- Last gear of a micro servo and the shaft end that carries the horn; 0.54 N m at stall, 124 N at the teeth.
- Datum: gear underside on the axis, z up, mm; +x points away from the driving pinion.
- Pinion: 9 teeth, module 0.3, 20 degrees, shift +0.5, tip 3.55, centre at x = -5.7, covering z = 0 to 2.9.
- Ball bearing 5 x 8 x 2, underside at z = 3.15; a pull on the horn must end on its inner ring, which is 5.8 across.
- O-ring 5 x 0.7 at z = 5.15 to 6.0.
- Horn: 20-tooth spline, 4.9 over the teeth, ending at z = 9.6; M2 screw.
- Stem from below: 1.785 across, top at z = 3.4, with a flat 0.60 from the axis over its last 1.2, facing +x at mid-travel.
- Travel 60 degrees each way. A fixed lug spans 18 degrees each side of +x, radius 4.0 and outward, z = 0.15 to 3.15; contact is wanted at 80 degrees.
- Exposed to damp; -10 to 50 C; 50,000 yearly.

All the torque goes from teeth to horn, so both are in one piece with no joint between them. Metal injection moulding forms teeth, spline and socket together. Stainless 420, hardened to 52 HRC, suits the exposed spline and the loaded flanks.

The gear has the pitch of 29 teeth but keeps only 14. They span 161 degrees, enough for the travel, and the end faces of the sector meet the lug at 80 degrees. That makes the stop nearly as tall as the gear, 2.75 of 2.9 mm, where a separate peg would be small.

A shoulder 5.7 mm across touches only the bearing's inner ring and leaves 0.1 mm of float. The journal is ground to 4.99 mm and runs on through the O-ring, with a tapered end to enter both.

The M2 thread is 4 mm deep, and its drill point stops 0.9 mm above the stem's socket. A ring groove 1.8 mm deep in the underside evens out the walls for sintering.

The part in build123d (millimetres):

```python
"""Output wheel. Sector, journal and spline; z = 0 is the underside."""

import math
from collections import namedtuple
from build123d import *

DRAFT = 0.5
WALL = 1.0
INNER_FILLET = 0.3
DECK_TOP = 14.35
FUNNEL = 0.3
LEAD_IN = 0.15
Gear = namedtuple("Gear", "module teeth shift tip root backlash")  # backlash: off each tooth's thickness
SLOW_BACKLASH = 0.012
PRESSURE_ANGLE = 20
OUTPUT_WHEEL = Gear(0.3, 29, -0.5, 9.04, 7.64, SLOW_BACKLASH)
RUNNING_PLAY, SLIDE_FIT, SLIP = 0.015, 0.01, 0.02  # on the diameter: gears on their pins, journals and pins in their seats, bonded seats
BORE_CHAMFER = 0.08
SECOND_FACE = 0.5
THIRD_FACE = 0.7
FOURTH_FACE = 1.3
OUTPUT_FACE = 2.9
SECOND_Z = DECK_TOP + 0.25  # undersides of the wheels; each gap is 0.15 or more over the float of the two wheels that face it
THIRD_Z = FIRST_Z = SECOND_Z + SECOND_FACE + 0.35
FOURTH_Z = THIRD_Z + THIRD_FACE + 0.4
OUTPUT_Z = FOURTH_Z + FOURTH_FACE + 0.25
SPLINE_TEETH, SPLINE_ROOT, SPLINE_LAND = 20, 4.15, 0.1  # 20-tooth micro servo spline
SPLINE_D, SPLINE_TOP, SPLINE_CHAMFER = 4.9, 27.7, 0.2
HORN_THREAD, HORN_THREAD_DEPTH, HORN_DRILL, HORN_DRILL_DEPTH = 2, 4, 1.6, 5  # M2 horn screw
COUNTERSINK_D, COUNTERSINK_ANGLE = 3.2, 120
Bearing = namedtuple("Bearing", "bore outside width")
UPPER_BEARING = Bearing(5, 8, 2)
SHOULDER_D = 5.7
SHOULDER_HEIGHT = 0.15
JOURNAL_TOP = 24.05
THIRD_BORE = 1.8
STEM_TOP = 21.5
STEM_D = THIRD_BORE - RUNNING_PLAY
UPPER_JOURNAL = UPPER_BEARING.bore - SLIDE_FIT
STEM_FLAT = 0.6
STEM_FLAT_LENGTH = 1.2
SECTOR_TEETH = 14
CORING_D, CORING_WIDTH, CORING_DEPTH = 4.0, 0.9, 1.8
STOP_LAND, STOP_SLANT, RELIEF_D, RELIEF_FILLET = 0.22, 12, 6.2, 0.5  # the end faces follow the end teeth's flanks
UP = (Align.CENTER, Align.CENTER, Align.MIN)


def polar(radius, angle):
    return radius * math.cos(math.radians(angle)), radius * math.sin(math.radians(angle))


def d_section(diameter, flat):
    """A round with one flat, which faces +x."""
    with BuildSketch() as plan:
        Circle(diameter / 2)
        with Locations((flat, 0)):
            Rectangle(diameter, diameter, align=(Align.MIN, Align.CENTER), mode=Mode.SUBTRACT)
    return plan.sketch


def stop_face(turn=0):
    """The sector's end face on the +y side, with the wheel turned by so much: its corner at the tooth's tip, and its way outward."""
    tooth = 180 - (SECTOR_TEETH - 1) * 180 / OUTPUT_WHEEL.teeth + turn
    return Vector(polar(OUTPUT_WHEEL.tip / 2, tooth - math.degrees(STOP_LAND / OUTPUT_WHEEL.tip))), Vector(polar(1, tooth + STOP_SLANT))


def between_stops(turn, inner_d, beyond):
    """The room toward +x between that face and its mirror image, from a diameter to so far beyond the teeth."""
    corner, way = stop_face(turn)
    near, far = corner - 2 * way, corner + beyond * way
    with BuildSketch() as plan:
        Polygon((0, 0), (near.X, -near.Y), (far.X, -far.Y), (OUTPUT_WHEEL.tip / 2 + beyond, -far.Y), (OUTPUT_WHEEL.tip / 2 + beyond, far.Y), (far.X, far.Y), (near.X, near.Y), align=None)
        Circle(inner_d / 2, mode=Mode.SUBTRACT)
    return plan.sketch


def teeth(gear):
    """Involute outline with a tooth on +x, and a full radius in each root."""
    alpha = math.radians(PRESSURE_ANGLE)
    pitch, tip, root = gear.module * gear.teeth / 2, gear.tip / 2, gear.root / 2
    base = pitch * math.cos(alpha)
    start = max(base, root + 0.35 * gear.module)
    thickness = gear.module * (math.pi / 2 + 2 * gear.shift * math.tan(alpha)) - gear.backlash
    first, last = (math.sqrt((r / base) ** 2 - 1) for r in (start, tip))
    rolls = [first + (last - first) * (k / 5) ** 0.7 for k in range(6)]
    flank = [(base * math.hypot(1, t), math.degrees(thickness / (2 * pitch) + math.tan(alpha) - alpha - t + math.atan(t))) for t in rolls]
    step, foot, crest = 360 / gear.teeth, flank[0][1], flank[-1][1]
    with BuildLine() as tooth:
        for side in (-1, 1):
            Spline([polar(r, side * a) for r, a in flank])
        CenterArc((0, 0), tip, -crest, 2 * crest)
        Spline(polar(start, foot), polar(root, step / 2), polar(start, step - foot), tangents=(polar(-1, foot), polar(1, step - foot)), tangent_scalars=(1.5, 1.5))
    with BuildSketch() as plan:
        make_face([edge.rotate(Axis.Z, k * step) for k in range(gear.teeth) for edge in tooth.edges()])
    return plan.sketch


def spline_corners():
    """V-shaped teeth with a land at tip and root."""
    step = 360 / SPLINE_TEETH
    tip, root = (math.degrees(SPLINE_LAND / d) for d in (SPLINE_D, SPLINE_ROOT))
    tooth = [(SPLINE_ROOT, root - step / 2), (SPLINE_D, -tip), (SPLINE_D, tip), (SPLINE_ROOT, step / 2 - root)]
    return [polar(d / 2, k * step + angle) for k in range(SPLINE_TEETH) for d, angle in tooth]


shoulder, journal, top, socket = OUTPUT_FACE + SHOULDER_HEIGHT, JOURNAL_TOP - OUTPUT_Z, SPLINE_TOP - OUTPUT_Z, STEM_TOP - OUTPUT_Z
journal_r, spline_r = UPPER_JOURNAL / 2, SPLINE_D / 2 + 0.01
sink = (COUNTERSINK_D - HORN_THREAD) / 2 / math.tan(math.radians(COUNTERSINK_ANGLE / 2))
with BuildPart() as spline:
    with BuildSketch(Plane.XZ):
        Polygon((0, journal), (spline_r, journal), (spline_r, top - SPLINE_CHAMFER), (spline_r - SPLINE_CHAMFER, top), (0, top), align=None)
    revolve(axis=Axis.Z)
    with BuildSketch():
        Polygon(*spline_corners(), align=None)
    extrude(amount=top, mode=Mode.INTERSECT)
with BuildPart() as wheel:
    extrude(teeth(OUTPUT_WHEEL), amount=OUTPUT_FACE)
    # the teeth that never mesh are left out, which gives the two stop faces
    with BuildSketch() as relief:
        add(between_stops(0, RELIEF_D, WALL))
        fillet([v for v in relief.vertices() if math.hypot(v.X, v.Y) < RELIEF_D / 2 + 0.01 and v.X < 0], RELIEF_FILLET)
    extrude(amount=OUTPUT_FACE, mode=Mode.SUBTRACT)
    # shoulder and journal, with a lead-in for bearing and O-ring
    with BuildSketch(Plane.XZ):
        Polygon((0, 0), (SHOULDER_D / 2, 0), (SHOULDER_D / 2, shoulder), (journal_r, shoulder), (journal_r, journal), (journal_r - LEAD_IN, journal + FUNNEL), (0, journal + FUNNEL), align=None)
    revolve(axis=Axis.Z)
    add(spline.part)
    with BuildSketch(Plane.XZ):
        Polygon(
            (0, top), (COUNTERSINK_D / 2, top), (HORN_THREAD / 2, top - sink), (HORN_THREAD / 2, top - HORN_THREAD_DEPTH), (HORN_DRILL / 2, top - HORN_THREAD_DEPTH),
            (HORN_DRILL / 2, top - HORN_DRILL_DEPTH), (0, top - HORN_DRILL_DEPTH - 0.3), align=None,
        )
    revolve(axis=Axis.Z, mode=Mode.SUBTRACT)
    # socket for the stem, which stands on its floor; the flat at its end faces +x at mid-travel
    extrude(d_section(STEM_D + SLIP, STEM_FLAT + SLIP / 2), amount=socket, mode=Mode.SUBTRACT)
    Cylinder((STEM_D + SLIP) / 2, socket - STEM_FLAT_LENGTH + LEAD_IN, align=UP, mode=Mode.SUBTRACT)
    Cone(STEM_D / 2 + BORE_CHAMFER, STEM_D / 2, LEAD_IN, align=UP, mode=Mode.SUBTRACT)
    # a ring groove in the underside evens out the walls
    with BuildSketch(Plane.XZ) as groove:
        with Locations((CORING_D / 2, 0)):
            Trapezoid(CORING_WIDTH, CORING_DEPTH, 90 - 4 * DRAFT, align=(Align.CENTER, Align.MIN))
        fillet(groove.vertices().group_by(Axis.Y)[-1], INNER_FILLET)
    revolve(axis=Axis.Z, mode=Mode.SUBTRACT)

result = wheel.part
```
